- Pulls the load chain of a hand hoist: 5.6 mm wire, 17 mm pitch, links 18.5 mm wide outside. Chain load 7,850 N; 9,810 N at proof.
- Datum: chain plane, z = 0, on the sheave axis.
- Runs in 30 mm holes in two hardened plates, 4 mm thick, with inner faces at z = ±14.
- A load gear, 13.5 mm wide, drives it from z = -31.8 to -18.3. Its bore follows a spline of eight round flutes, 26 mm over 23 mm, flute radius 3 mm, with 0.075 mm of clearance all round. Torque 170 N m.
- A shaft with an 18.8 mm journal turns inside it, at another speed.
- A brake hub turns at z = 19.
- Chain guides stand 27.5 mm from the axis. A stripper, 6 mm wide along z, reaches in to 13 mm from the axis.
- Greased, outdoor use; 20,000 a year.

The small radius asked for by the guides leaves room for four pockets, so the sheave is 52 mm across and draws 136 mm of chain a turn. Lying links sit in pockets 19.4 mm wide. Standing links and the stripper run in a groove 7.5 mm wide and 24 mm in diameter.

I forge it in 16MnCr5 on its side, with the pockets in the die. The pocket ends lean 51 degrees. Each die half pulls at 45 degrees to two pockets, so 6 degrees of draft remain.

The 19 mm bore leaves 2.5 mm under the groove. Half the torque crosses there: 85 N m on 1,650 mm³ is 52 MPa. The spline's root, 23 over 19 mm, takes all 170 N m at 133 MPa before any notch effect. The flutes' 3 mm radius keeps that mild, and their edges, rounded at 2 mm, spare the corners of the gear's bore.

Journals are 29.8 mm and the body is 27.4 mm wide, for 0.3 mm of end play each side. Groove, end faces, bore and spline are machined, the piece is case hardened, and the journals are ground.

CAD program (FreeCAD, mm):

```python
"""Load sheave."""

from math import pi, radians, sin, tan

import FreeCAD as App
import Part
from FreeCAD import Vector

PLAY = 0.2  # of a journal in a punched hole
END_PLAY = 0.3
DRAFT = 6  # forgings
PLATE = 4
WIRE = 5.6
PITCH = 17
CHAIN_Z = 48
LYING_R = (PITCH + WIRE) / 2 + (PITCH - WIRE) * sin(pi / 4)  # axis to a link that lies in one of the four pockets
GAP = 28  # between the frames
GEAR_FRAME_Z, BRAKE_FRAME_Z = CHAIN_Z - GAP / 2 - PLATE, CHAIN_Z + GAP / 2
DECK_Z = BRAKE_FRAME_Z + PLATE
SHEAVE_D, SHEAVE_W, JOURNAL_HOLE, SHEAVE_BORE = 52, GAP - 2 * END_PLAY, 30, 19
NOSE_D, FLUTES, FLUTE_ROOT, FLUTE_R, FLUTE_ROUND = 26, 8, 23, 3, 2  # the spline that carries the load gear
GROOVE_D, GROOVE_W, POCKET_L, POCKET_W, POCKET_FLOOR = 24, 7.5, 26.5, 19.4, LYING_R - WIRE / 2 - 0.15
LOAD_GEAR = dict(module=2.5, teeth=16, shift=-0.25, tip=43.7)
LOAD_GEAR_W = 13.5
LOAD_GEAR_Z = GEAR_FRAME_Z - END_PLAY - LOAD_GEAR_W
HUB_Z = DECK_Z + 1

Z_AXIS = Vector(0, 0, 1)


def slot_wire(x, length, width):
    """Slot across the X axis, with its length along Y."""
    r = width / 2
    y = length / 2 - r
    p1, p2, p3, p4 = Vector(x, -y, r), Vector(x, y, r), Vector(x, y, -r), Vector(x, -y, -r)
    return Part.Wire([
        Part.LineSegment(p1, p2).toShape(),
        Part.Arc(p2, Vector(x, y + r, 0), p3).toShape(),
        Part.LineSegment(p3, p4).toShape(),
        Part.Arc(p4, Vector(x, -y - r, 0), p1).toShape(),
    ])


def sheave_pockets():
    """Four pockets for the lying links; their ends lean so that each tooth has nearly parallel flanks."""
    depth = SHEAVE_D / 2 - POCKET_FLOOR + 2
    floor = slot_wire(POCKET_FLOOR, POCKET_L, POCKET_W)
    mouth = slot_wire(
        POCKET_FLOOR + depth,
        POCKET_L + 2 * depth * tan(radians(45 + DRAFT)),
        POCKET_W + 2 * depth * tan(radians(1.4 * DRAFT)),
    )
    pocket = Part.makeLoft([floor, mouth], True)
    return [pocket.rotated(Vector(), Z_AXIS, 90 * i) for i in range(4)]


FLUTE_ANGLE = 180 / LOAD_GEAR["teeth"]


def sheave_spline():
    """Round flutes with round edges; in the load gear, each corner lies under a tooth, whichever face is up."""
    spline = Part.makeCylinder(NOSE_D / 2, LOAD_GEAR_W)
    flute = Part.makeCylinder(FLUTE_R, LOAD_GEAR_W, Vector(FLUTE_ROOT / 2 + FLUTE_R, 0, 0))
    for i in range(FLUTES):
        spline = spline.cut(flute.rotated(Vector(), Z_AXIS, 360 / FLUTES * i))
    corners = [e for e in spline.Edges if isinstance(e.Curve, Part.Line)]
    return spline.makeFillet(FLUTE_ROUND, corners).rotated(Vector(), Z_AXIS, FLUTE_ANGLE)


SHEAVE_STEPS = [z - CHAIN_Z for z in (LOAD_GEAR_Z, GEAR_FRAME_Z - END_PLAY, HUB_Z - END_PLAY)]

nose_end, journal_end, top = SHEAVE_STEPS
journal = Part.makeCylinder((JOURNAL_HOLE - PLAY) / 2, top - journal_end, Vector(0, 0, journal_end))
groove_start = Vector(0, 0, -GROOVE_W / 2)
groove = Part.makeCylinder(SHEAVE_D / 2 + 1, GROOVE_W, groove_start).cut(
    Part.makeCylinder(GROOVE_D / 2, GROOVE_W, groove_start)
)

sheave = Part.makeCylinder(SHEAVE_D / 2, SHEAVE_W, Vector(0, 0, -SHEAVE_W / 2)).fuse(journal).cut(groove)
for pocket in sheave_pockets():
    sheave = sheave.cut(pocket)

bore = Part.makeCylinder(SHEAVE_BORE / 2, top - nose_end + 2, Vector(0, 0, nose_end - 1))
result = sheave.fuse(sheave_spline().translated(Vector(0, 0, nose_end))).cut(bore)
Part.show(result)
```
